A read-write head in a disk drive must be pressed toward its platter with about 25 mN while the air film carries it. This part is the spring between arm and head. Datum: the centre of its mounting hole, 2.2 mm across. It is welded under a plate 4.8 mm square and 0.2 mm thick, on an arm face 0.8 mm above the platter. The head sits 11 mm out. It is 0.3 mm thick and glued to a gimbal foil of 0.05 mm, which must be free to tilt about a single point there. The foil is welded on between 6 and 8.2 mm. The arm accelerates sideways at up to 66,000 rad/s², so the part must bend only toward the platter. Eight million a year.

I want one soft place and a stiff rest. Hard 301 spring strip, 0.05 mm thick, gives both when its shape does the work.

The hinge lies at 4.1 mm. A window of 1.2 x 2.2 mm leaves two legs of 1.1 mm there. At the window's inner edge the head's force gives 0.025 x 7.5 = 0.19 N mm, and 2.2 x 0.05²/6 makes that about 205 MPa, far below yield for this strip. In place, the hinge slopes 1.2° toward the platter. Made to that slope it would not press at all. So the press bends it 4.9° further, to 6.1°, as modelled, and flattening it makes the force.

Beyond 5.3 mm the blade tapers, which saves weight at the tip. Rails 6.2 mm long are curled up along both edges, away from the platter, and keep it straight. At 11 mm a dimple, 0.06 mm high, is the point on which the head tilts. A slot at 7.3 mm can align the gimbal foil for welding. A progressive die forms it all on the strip.

The model, in CadQuery:

```python
"""Load beam, drawn as it leaves the press; in the drive its hinge is flattened by 4.9 degrees."""

from math import asin, cos, degrees, radians, sin
import cadquery as cq


def both_sides(corners):
    """The corners of one half and their mirror image, about the line y = 0."""
    return corners + [(x, -y, r) for x, y, r in reversed(corners)]


ARM_GAP = 0.8
SWAGE_D = 2.2
SWAGE_T = 0.2
BEAM_T, BEAM_BEND_X, BEAM_BEND_R, HEAD_X = 0.05, 4.1, 6, 11
BEAM_FREE = 4.9  # degrees that the hinge is bent further than it sits: 25 mN on the slider
BLADE = [(5.3, 1.75), (12, 0.4)]  # its edge
BEAM = both_sides([(-2.3, 2.2, 0.4), (4.9, 2.2, 0.1), (4.9, BLADE[0][1], 0.1), (*BLADE[0], 0), (*BLADE[1], 0.3)])
BEAM_WINDOW, BEAM_SLOT_X, BEAM_SLOT = (1.2, 2.2), 7.3, (1.3, 0.5)
RAIL_LENGTH, RAIL_R, RAIL_ANGLE, RAIL_LEG = 6.2, 0.3, 80, 0.1
SLIDER, LOAD_DIMPLE = (1.25, 1, 0.3), (0.2, 0.06)  # the slider pitches and rolls on the dimple: its radius and height
FLEXURE_T = 0.05
BEAM_ANGLE = degrees(asin((ARM_GAP - SWAGE_T - BEAM_T - LOAD_DIMPLE[1] - FLEXURE_T - SLIDER[2]) / (HEAD_X - BEAM_BEND_X)))


def beam_blank():
    blank = cq.Workplane("XY").polyline([(x, y) for x, y, _ in BEAM]).close().extrude(-BEAM_T)
    for x, y, r in BEAM:
        if r:
            corner = cq.selectors.NearestToPointSelector((x, y, -BEAM_T / 2))
            blank = blank.edges("|Z").edges(corner).fillet(r)
    window = cq.Workplane("XY").box(*BEAM_WINDOW, 1).edges("|Z").fillet(0.3).translate((BEAM_BEND_X, 0, 0))
    return (
        blank.pushPoints([(0, 0)])
        .circle(SWAGE_D / 2)
        .pushPoints([(BEAM_SLOT_X, 0)])
        .slot2D(*BEAM_SLOT)
        .cutThruAll()
        .cut(window)
    )


def bent(foil, thickness, x, angle, radius):
    """A foil that lies under z = 0, bent across at x toward -z."""
    middle = radius + thickness / 2
    half = radians(angle) * middle / 2
    axis = (x - half, 0, -thickness / 2 - middle), (x - half, 1, -thickness / 2 - middle)
    root = foil.copyWorkplane(cq.Workplane("YZ", origin=(x - half, 0, 0))).split(keepBottom=True)
    head = foil.copyWorkplane(cq.Workplane("YZ", origin=(x + half, 0, 0))).split(keepTop=True)
    part = root
    for face in root.faces(">X").vals():
        bend = cq.Solid.revolve(face, angle, cq.Vector(*axis[0]), cq.Vector(*axis[1]))
        part = part.union(cq.Workplane(obj=bend))
    return part.union(head.translate((-2 * half, 0, 0)).rotate(*axis, angle))


def blade_edge():
    """A plane square to the blade's edge where its rail starts: x points outward, z along the edge."""
    along = (cq.Vector(*BLADE[1]) - cq.Vector(*BLADE[0])).normalized()
    return cq.Plane(origin=(*BLADE[0], 0), xDir=(-along.y, along.x, 0), normal=along)


def on_curl(r, angle):
    """A point of the rail's curl, at radius r and an angle from its start."""
    return r * sin(radians(angle)), RAIL_R - r * cos(radians(angle))


rail = (
    cq.Workplane(blade_edge())
    .moveTo(0, 0)
    .threePointArc(on_curl(RAIL_R, RAIL_ANGLE / 2), on_curl(RAIL_R, RAIL_ANGLE))
    .polarLine(RAIL_LEG, RAIL_ANGLE)
    .polarLine(BEAM_T, RAIL_ANGLE - 90)
    .lineTo(*on_curl(RAIL_R + BEAM_T, RAIL_ANGLE))
    .threePointArc(on_curl(RAIL_R + BEAM_T, RAIL_ANGLE / 2), (0, -BEAM_T))
    .close()
    .extrude(RAIL_LENGTH)
)

radius, high = LOAD_DIMPLE
dimple = cq.Workplane("XY", origin=(HEAD_X, 0, radius - BEAM_T - high))
beam = (
    beam_blank()
    .union(rail)
    .union(rail.mirror("XZ"))
    .union(dimple.sphere(radius, angle2=-degrees(asin(1 - (high + BEAM_T / 2) / radius))))
    .cut(dimple.sphere(radius - BEAM_T, combine=False))
)

result = bent(beam, BEAM_T, BEAM_BEND_X, BEAM_ANGLE + BEAM_FREE, BEAM_BEND_R)
```
